A piezo stack grows 40 µm; a stage's moving link needs at least 200 µm of free stroke from it, without backlash. Design the piece between them.

Datum: stage centre at the stack's axis height; y is the travel, z up, mm. The stack, 7 x 7, lies along y at x 31. Its ball ends have their centres at y 31.53 and -6.47. In front, a cup with a 1.5 thick head and a Ø2.46 x 3 stem takes the ball; behind, an M5x0.25 screw does.

Mounting face: z -6, only where x is over 35.1 and y is 12.3 to 29.9, with Ø2.5 dowels at (38, 13.9), (38, 27.9) and M2.5 screws from below at (38, 18.3), (38, 23.5). The link has a slot at x 0, y 27.85 to 32, open below, its roof at z 2.4. Its far flank presses towards -y with up to 194 N in an overload.

Keep clear: x and y both under 26.8; a boss R4.7 at (19, 38); x over 38.3 where |y| is under 9; z over 6.5; z under -6.5 beside the mounting face. The same piece, turned over, drives the other axis: seen from the piece, the slot there is open above, its roof at z -2.4, and the bosses R4.7 are at (16, 38) and (42, -18). Indoors, 400 yearly.

A pivot with play would lose the stroke, so I use a notch hinge, 0.5 mm thick and 12 mm high, at (38, 32). The stack acts 7 mm from it and the nose 38 mm, which turns 40 µm into 217 µm.

With 194 N on the nose, the stack carries 194 x 38/7 = 1,050 N. The hinge takes the difference, about 860 N, as tension: 143 MPa on 6 mm².

To keep the stack's force out of the mounting, the foot runs on round the stack as a channel, to a post for the screw. The channel is 9.2 mm high, so each electrode has 1.1 mm for solder and lead.

The nose is 4 mm thick with an R5 crown. It touches the flank at y 32, level with the hinge, so it rolls there and hardly slides. The arm is 5 mm deep and passes the boss with 0.5 mm to spare.

I mill it from 42CrMo4 bar already at 32 HRC, because hardening afterwards could warp the hinge.

CAD program (OpenSCAD, mm):

```openscad
// Lever. The stack lies in a channel of the foot: its force closes in this one piece of steel, and only the nose's force reaches the link under it

$fn = 96;
eps = 0.01;

BOLTS = [[-38, -16], [19, 38], [18, -42]];
BOSS_R = 4.7;
STACK_LINE = 31;
M25 = 2.5;
M25_DEPTH = 6;
PIN_LOOSE = 2.52;
LINK_R = 2.1;
PIVOT = 38;  // 38 / (38 - 31) = 5.4 to 1
HINGE_LINE = 32;
HINGE_T = 0.5;
LEVER_H = 12;
NOSE_T = 4;
NOSE_H = 4;
NOSE_L = 5;
NOSE_END = 2;
CROWN_R = 5;
WAIST = 3.2;
NOSE_PLAY = 0.15;
ARM_IN = 27.8;
ARM_OUT = 32.8;
KNEE = 26.8;
KNEE_R = 1.5;
HEEL_BACK = 40.5;
FOOT_W = 5.8;
FOOT_END = 12.3;
FOOT_MID = 20.9;
FOOT_PITCH = 5.2;
DOWEL_PITCH = 14;
CHANNEL_IN = 27.6;
CHANNEL_OUT = 37.6;
CHANNEL_H = 9.2;  // 1.1 mm over each electrode for its solder and lead
CHANNEL_R = 4.1;
CHANNEL_END = 27.6;
GUSSET = [20, 25.5];
STEM_D = 2.5;
HEEL = HINGE_LINE + LINK_R;
NOSE_AT = HINGE_LINE - NOSE_T / 2;
FLANK = HINGE_LINE - NOSE_T - NOSE_PLAY;
FOOT_IN = PIVOT - FOOT_W / 2;
FOOT_OUT = PIVOT + FOOT_W / 2;
PRELOAD_D = 5;
POST_FRONT = -11;
POST_BACK = -18;
FOOT_SCREWS = [for (s = [-1, 1]) [PIVOT, FOOT_MID + s * FOOT_PITCH / 2]];
FOOT_DOWELS = [for (s = [-1, 1]) [PIVOT, FOOT_MID + s * DOWEL_PITCH / 2]];

function xy(p) = [p[0], p[1]];
function unit(v) = v / norm(v);

// The arc of radius r that rounds corner p between its neighbours a and b.
function arc(a, p, b, r) =
    let (u = unit(a - p), v = unit(b - p),
         half = acos(u * v) / 2,
         way = unit(u + v),
         centre = p + way * r / sin(half),
         mid = atan2(-way[1], -way[0]),
         sweep = sign(cross(u, v)) * (90 - half),
         n = ceil($fn * (180 - 2 * half) / 360))
    [for (i = [0:n])
        let (t = mid + sweep * (1 - 2 * i / n))
        centre + r * [cos(t), sin(t)]];

// A face from corners [x, y], or [x, y, radius] where they are round.
module outline(points) {
    n = len(points);
    polygon([for (i = [0:n - 1])
        let (p = points[i])
        each len(p) > 2
            ? arc(xy(points[(i + n - 1) % n]), xy(p), xy(points[(i + 1) % n]), p[2])
            : [p]]);
}

module patch(x0, x1, y0, y1, radius = 0) {
    offset(r = radius) offset(delta = -radius)
        translate([x0, y0]) square([x1 - x0, y1 - y0]);
}

// Goes down from the origin.
module blind_hole(d, depth) {
    translate([0, 0, -depth]) cylinder(d = d, h = depth + eps);
}

// The stack's room in a lever, on the channel's web.
module channel() {
    translate([CHANNEL_IN - eps, 0, 0]) rotate([90, 0, 90])
        linear_extrude(FOOT_IN - CHANNEL_IN + eps)
            patch(POST_FRONT, CHANNEL_END, -CHANNEL_H / 2, CHANNEL_H / 2, CHANNEL_R);
}

module nose() {
    intersection() {
        patch(-NOSE_END, NOSE_END, FLANK, HEEL);
        translate([0, NOSE_AT - (CROWN_R - NOSE_T / 2)]) circle(CROWN_R);
        translate([0, NOSE_AT + (CROWN_R - NOSE_T / 2)]) circle(CROWN_R);
    }
}

// Foot, notch hinge, heel, and an arm that ends in a crowned nose. The foot runs on beside the stack, to a post for the preload screw.
module lever_plan() {
    r = LINK_R;
    neck = HINGE_T / 2;
    boss_x = BOLTS[1][0];
    difference() {
        union() {
            outline([[0, NOSE_AT - WAIST / 2], [NOSE_L, NOSE_AT - WAIST / 2, r], [NOSE_L + 3, ARM_IN],
                     [KNEE, ARM_IN, KNEE_R], [KNEE, HEEL, r], [FOOT_OUT, HEEL],
                     [FOOT_OUT, HEEL + 2], [FOOT_IN, HEEL_BACK, r], [boss_x + BOSS_R + 0.5, HEEL_BACK, r],
                     [boss_x + BOSS_R + 0.5, ARM_OUT, BOSS_R - 0.3],
                     [NOSE_L + 3, ARM_OUT], [NOSE_L, NOSE_AT + WAIST / 2, r], [0, NOSE_AT + WAIST / 2]]);
            nose();
            outline([[CHANNEL_IN, POST_BACK], [FOOT_IN, POST_BACK], [CHANNEL_OUT, POST_FRONT],
                     [CHANNEL_OUT, FOOT_END - 2, r], [FOOT_OUT, FOOT_END + 1],
                     [FOOT_OUT, HEEL], [FOOT_IN, HEEL], [FOOT_IN, GUSSET[1], r], [CHANNEL_IN, GUSSET[0]]]);
        }
        for (s = [-1, 1])
            translate([PIVOT + s * (neck + 2 * r), HINGE_LINE])
                hull() for (end = [-1, 1]) translate([end * r, 0]) circle(r);
    }
}

module lever() {
    difference() {
        linear_extrude(LEVER_H, center = true) lever_plan();
        channel();
        for (side = [0, 1]) mirror([0, 0, side])
            translate([-NOSE_L, NOSE_AT - NOSE_T, NOSE_H / 2])
                cube([2 * NOSE_L, 2 * NOSE_T, (LEVER_H - NOSE_H) / 2 + eps]);
        for (p = FOOT_SCREWS)
            translate([p[0], p[1], -LEVER_H / 2]) rotate([180, 0, 0]) blind_hole(M25, M25_DEPTH);
        for (p = FOOT_DOWELS)
            translate([p[0], p[1], -LEVER_H / 2]) rotate([180, 0, 0]) blind_hole(PIN_LOOSE, M25_DEPTH);
        translate([STACK_LINE, POST_BACK, 0]) rotate([90, 0, 0])
            blind_hole(PRELOAD_D, POST_FRONT - POST_BACK + 2);
        translate([STACK_LINE, HEEL_BACK, 0]) rotate([-90, 0, 0])
            blind_hole(STEM_D, HEEL_BACK - HEEL + 1);
    }
}

lever();
```
